This plate is the elbow end of an animatronic forearm and carries all the rest. Datum: centre of the arm's flat face, z toward the hand.

- Arm: four M5 screws on a 50 mm circle at 45°, a 20 mm pilot, a 4 mm dowel at x 25.
- Frame: two feet stand at z 8, x ±31 to ±39, y −2 to 23.5, with M4 threads at x ±35, y 2.5 and 18.5.
- Circuit board: underside at z 11, M3 screws at x ±22, y −36.5 and 12.
- Socket panel: inner face at y 34.5, M3 screws at x ±22, z 7.
- Two shells, together 97.8 mm across inside: each bears at x ±47 and takes one sideways M4 screw at y 5.8, z 7.

Loads are 5 N m of bending in any direction and 7 N m of twist. Indoors, 20 a year.

The load enters at the frame's feet and leaves at the arm's screws, so the metal goes between those points. Two pads, 8 mm thick, join each foot to its two M5 holes. The rest is a 2 mm disc that closes the forearm's end. It is 97.2 mm across, which leaves 0.3 mm all round inside the shells.

Bending of 5 N m is worst along a diagonal, where two screws stand 50 mm apart and an M5 sees 100 N. The pads give those threads their full 8 mm.

The feet are screwed from below. Counterbores 4.3 mm deep sink the 4 mm M4 heads under the mounting face, so the arm still seats flat.

Lugs rise to z 11 for board, panel and shells. The shell lugs start 0.2 mm outside the feet.

It is milled from 6061-T6 in one piece. At 20 a year that needs no tooling, and all the faces share one datum.

CAD program (FreeCAD, mm):

```python
"""Elbow plate."""

import math

import FreeCAD as App
import Part
from FreeCAD import Vector

FOOT_X = 47
FOOT_DEEP = 7.6
BED_T = 4
BED_HALF = 39
BED_FOOT_X = 35
FOOT_BOLTS_Y = (2.5, 18.5)
ELBOW_R, ELBOW_T, ELBOW_PAD, LUG_T, LUG_TOP, LUG_SCREW_Z = 48.6, 2, 8, 7.5, 11, 7
ELBOW_PCD, ELBOW_PILOT, ELBOW_DOWEL = 50, 20, 4  # four M5, a pilot bore and a dowel hole for the arm that carries it
PANEL_Y = 34.5
PANEL_SCREW_X = 22
PANEL_LUG_T = 6
BOARD_HOLES = ((-22, -36.5), (22, -36.5), (-22, 12), (22, 12))


def around(radius, angle):
    return radius * math.cos(math.radians(angle)), radius * math.sin(math.radians(angle))


def belt(*wheels):
    """The face inside a belt laid anticlockwise round circles (u, v, radius); radius 0 is a corner, a negative one a hollow."""
    normals = [
        math.atan2(b[1] - a[1], b[0] - a[0]) - math.pi / 2 + math.asin((a[2] - b[2]) / math.dist(a[:2], b[:2]))
        for a, b in zip(wheels, wheels[1:] + wheels[:1])
    ]

    def rim(wheel, normal):
        return Vector(wheel[0] + wheel[2] * math.cos(normal), wheel[1] + wheel[2] * math.sin(normal), 0)

    edges = []
    for k, wheel in enumerate(wheels):
        enter, leave = normals[k - 1], normals[k]
        sweep = (leave - enter) % (2 * math.pi) if wheel[2] > 0 else -((enter - leave) % (2 * math.pi))
        if wheel[2]:
            edges.append(Part.Arc(rim(wheel, enter), rim(wheel, enter + sweep / 2), rim(wheel, leave)).toShape())
        edges.append(Part.LineSegment(rim(wheel, leave), rim(wheels[(k + 1) % len(wheels)], leave)).toShape())
    return Part.Face(Part.Wire(edges))


def rounded_lug(x, y, width, depth):
    """A lug centred on (x, y), from the mounting face to LUG_TOP, with rounded upright edges."""
    box = Part.makeBox(width, depth, LUG_TOP, Vector(x - width / 2, y - depth / 2, 0))
    return box.makeFillet(0.5, [e for e in box.Edges if e.BoundBox.ZLength > LUG_TOP / 2])


def through(x, y, radius):
    """The cutter of a hole right through the plate and all that stands on it."""
    return Part.makeCylinder(radius, LUG_TOP + 2, Vector(x, y, -1))


CAP_SINK = (7.5, 4.3)  # the counterbore of an M4 cap screw
BED_FEET = [(way * BED_FOOT_X, y) for way in (-1, 1) for y in FOOT_BOLTS_Y]
FOOT_SCREW_Y = BED_T / 2 + LUG_T / 2
ELBOW_BOLTS = [around(ELBOW_PCD / 2, a) for a in (45, 135, 225, 315)]
PANEL_LUGS = [Vector(way * PANEL_SCREW_X, PANEL_Y, LUG_SCREW_Z) for way in (-1, 1)]
FOOT_HOLES = [(Vector(way * FOOT_X, FOOT_SCREW_Y, LUG_SCREW_Z), Vector(-way, 0, 0)) for way in (-1, 1)]


def make_elbow_plate():
    # The mounting face. Two pads join the bed's feet to the mounting bolts, and lugs carry board, panel and shells
    low, high, lug = FOOT_SCREW_Y - LUG_T / 2, FOOT_SCREW_Y + LUG_T / 2, BED_HALF + 0.2
    pad = belt(
        (*ELBOW_BOLTS[3], 4.5),
        (FOOT_X - 3, low - 3, -3),
        (FOOT_X, low, 0),
        (FOOT_X, high, 0),
        (FOOT_X - 3, high + 3, -3),
        (*BED_FEET[3], 5),
        (*ELBOW_BOLTS[0], 4.5),
    ).extrude(Vector(0, 0, ELBOW_PAD))
    plate = Part.makeCylinder(ELBOW_R, ELBOW_T)
    plate = plate.multiFuse([pad, pad.mirror(Vector(0, 0, 0), Vector(1, 0, 0))]).removeSplitter()

    lugs = [Part.makeCylinder(3.2, LUG_TOP, Vector(x, y, 0)) for x, y in BOARD_HOLES]
    for way in (-1, 1):
        lugs.append(rounded_lug(way * (FOOT_X + lug) / 2, FOOT_SCREW_Y, FOOT_X - lug, LUG_T))
        lugs.append(rounded_lug(way * PANEL_SCREW_X, PANEL_Y - PANEL_LUG_T / 2, 8, PANEL_LUG_T))
    plate = plate.multiFuse(lugs).removeSplitter()

    holes = [through(0, 0, ELBOW_PILOT / 2), through(ELBOW_PCD / 2, 0, ELBOW_DOWEL / 2)]
    holes += [through(x, y, 5 / 2) for x, y in ELBOW_BOLTS]  # M5
    holes += [through(x, y, 3 / 2) for x, y in BOARD_HOLES]  # M3
    for x, y in BED_FEET:
        holes.append(through(x, y, 4.5 / 2))
        holes.append(Part.makeCylinder(CAP_SINK[0] / 2, CAP_SINK[1], Vector(x, y, 0)))
    holes += [Part.makeCylinder(3 / 2, PANEL_LUG_T, at, Vector(0, -1, 0)) for at in PANEL_LUGS]  # M3
    holes += [Part.makeCylinder(4 / 2, FOOT_DEEP, at, way) for at, way in FOOT_HOLES]  # M4
    for hole in holes:
        plate = plate.cut(hole)
    return plate.removeSplitter()


result = make_elbow_plate()
Part.show(result)
```
